- Joins a toy's driven wheel to its last gear and carries the wheel overhung. Distances run from the wheel's end; mm.
- Wheel hub: bore 2.47, from 0 to 4.0, pressed on last, with the axle already in the case.
- Inner bearing: greased plastic bore 3.35, from 4.2 to 7.3.
- Gear: bore 2.46, from 7.4 to 10.7, pressed on from the far end.
- Outer bearing: greased plastic bore 2.15, from 10.8 to 13.6. A cover closes at 14.6.
- Hub and gear each need a positive stop.
- 100 N across the axle at 2.5 when a child leans on the toy; 70 N mm of torque; 250 rpm.
- Damp hands and floors. Needed: 400,000 a year.

Two pressed parts need two stops, and one collar between them gives both. It is 3.2 mm across, runs in the inner bearing, and its ends are the shoulders for hub and gear. The seats are 2.5 mm, and the outer end drops to 2.0 for its bearing and lets the gear pass.

Turning those steps 400,000 times a year wastes steel and time. I head the axle from C10C wire: the journal is extruded and the collar upset. Both seats are then knurled to carry the torque, and nickel plating keeps off rust.

At 100 N the seat bears 100 x 1.5 / 1.53 = 98 MPa at the hub's shoulder, and about 160 at the gear's if the bearing carries at its middle. Cold-worked wire takes about 340.

The length is 14.4 mm, so the end stands 0.8 mm out of the outer bearing and can rest on an anvil while the wheel is pressed on.

CAD program (CadQuery, mm):

```python
"""Axle, along z. The wheel's end, from which the brief measures, lies at z = -7.6. The knurls on the two seats are not drawn."""

import cadquery as cq

WHEEL_X = (-7.6, -2.6)
GEAR_X, GEAR_TOP = (0, 3.55, 5.5), (3.1, 5.05, 6.7)  # inner and outer faces of the output, second and first wheel; 0.45 lies between them
AXLE_D, COLLAR_D, JOURNAL_D, AXLE_CHAMFER = 2.5, 3.2, 2, 0.2  # seats of hub and gear, the collar between them that runs in the case, and the outer journal
AXLE_X = (WHEEL_X[0], -3.6, GEAR_X[0] - 0.2, GEAR_TOP[0], 6.8)  # its ends and steps


def turned(profile):
    """A solid of revolution from (radius, place along the axis)."""
    return cq.Workplane("XZ").polyline(profile).close().revolve(360, (0, 0), (0, 1))


def axle_profile():
    """Radius and place along the axle. Hub and gear are pressed home against the collar; the outer end stands proud of the case, for the anvil."""
    (start, hub, gear, step, end), c = AXLE_X, AXLE_CHAMFER
    seat, collar_r, journal = AXLE_D / 2, COLLAR_D / 2, JOURNAL_D / 2
    return [(0, start), (seat - c, start), (seat, start + c), (seat, hub), (collar_r, hub), (collar_r, gear), (seat, gear), (seat, step - 2 * c), (journal, step), (journal, end - c), (journal - c, end), (0, end)]


result = turned(axle_profile())
```
